- Carries a servo motor's ratings and serial number for the life of the machine.
- Sits on a flat band of a black-painted aluminium housing. The band is 30 mm wide between two grooves, with its edges rounded by 0.5 mm, and 91 mm long.
- Surface up to 100 °C; splash water, oil mist and wiping.
- The text needs as much of the band's width as it can get, and at least 35 mm of length.
- 20,000 a year, applied by hand.

PET film stands wiping and oil, and self-adhesive stock needs no fastener in a sealed housing. A steel-rule die cuts it from the web.

The label is 41 × 28 mm and 0.2 mm thick. The length leaves room to place it by hand on the 91 mm band. Corners of 2 mm radius give a wiping cloth no sharp point to lift.

The width is a trade-off. Between its rounded edges the band is truly flat for only 29 mm. The label takes 28 mm of that, which keeps it on the flat with 0.5 mm each side for placing. A width of 29.5 mm would buy more text, but it would reach 0.25 mm onto each rounding: film this stiff springs back from so small a rounding, and a hand that strays by more than 0.25 mm leaves one edge hanging over a groove, where wiping lifts it. Adhesion along the two long edges still has to be tested hot and wet.

The part in CadQuery (millimetres):

```python
"""Label."""

import cadquery as cq

LABEL_W = 28                    # the band is flat for 29
LABEL_L = 41
LABEL_T = 0.2


label = (
    cq.Workplane("XY")
    .box(LABEL_W, LABEL_L, LABEL_T, centered=(True, True, False))
    .edges("|Z")
    .fillet(2)
)

result = label
```
